This is the bottom plate of a small four-wheeled robot; it carries four gearmotors and the posts of an upper plate. From the plate's centre, with x and y toward the sides without wheels, M3 screws enter the posts at (29.5, 65), (-65, 29.5), (-29.5, -65) and (65, -29.5), while the motors lie flat on the plate along the 45° diagonals, their fronts 70.5 mm out, each held by two M3 screws 56.5 mm out and 11.25 mm to either side of the diagonal, and the wheel hubs' flanges begin 78.7 mm out. A wheel can push up with 3.6 N at 102 mm from the centre; the robot runs indoors, buyers may hang a few extras on M3 screws near two opposite sides, and 2,000 plates are needed a year.

Everything here is a flat pattern of holes, so I laser cut it from 3 mm acrylic, which needs no tool at 2,000 a year.

A wheel bends the plate most if its whole lever to the centre counts: 3.6 x 102 = 367 N mm. The plate is 141 mm wide there, so the nominal stress is 367 / (141 x 3² / 6) = 1.7 MPa. That is little for acrylic.

The outline is an octagon 140 mm across. Its wheel sides lie 70.7 mm out, so the motors are supported up to their fronts and the plate ends 8 mm short of the hub flanges. The M3 holes are 3.4 mm wide. There is one at each of the eight corners, so the pattern is symmetrical; four take the posts. At the corners 2.2 mm of acrylic remains outside a hole, so those screws are tightened lightly. Four slots of 3.5 x 8 mm take the extras.

The part in CadQuery (millimetres):

```python
"""Lower deck."""

import cadquery as cq

MOTOR_R = 70.5  # chassis centre to the front of a gearbox
DECK_TURN = 45
DECK_W = 140
DECK_FLAT = 60  # length of a flat without a wheel
DECK_T = 3
DECK_CORNER_R = 1
CORNER_HOLE = (29.5, 65)
M3_CLEAR = 3.4
SLOT_W = 3.5
FIXING_SLOT_L = 8
FIXING_SLOT_APART = (47, 90)
EARS_APART = 22.5
EAR_BACK = 14


def quarters(x, y):
    """A point and its three copies, a quarter turn apart."""
    return [(x, y), (-y, x), (-x, -y), (y, -x)]


CORNER_HOLES = quarters(*CORNER_HOLE) + quarters(-CORNER_HOLE[0], CORNER_HOLE[1])
EAR_SPOTS = [
    spot
    for side in (-1, 1)
    for spot in quarters(MOTOR_R - EAR_BACK, side * EARS_APART / 2)
]


deck = (
    cq.Workplane("XY")
    .box(DECK_W, DECK_W, DECK_T, centered=(True, True, False))
    .edges("|Z")
    .chamfer((DECK_W - DECK_FLAT) / 2)
    .edges("|Z")
    .fillet(DECK_CORNER_R)
    .faces(">Z")
    .workplane(origin=(0, 0, 0))
    .pushPoints(CORNER_HOLES)
    .hole(M3_CLEAR)
    .rarray(*FIXING_SLOT_APART, 2, 2)
    .slot2D(FIXING_SLOT_L, SLOT_W, 90)
    .cutThruAll()
    .transformed(rotate=(0, 0, -DECK_TURN))
    .pushPoints(EAR_SPOTS)
    .hole(M3_CLEAR)
)

result = deck
```
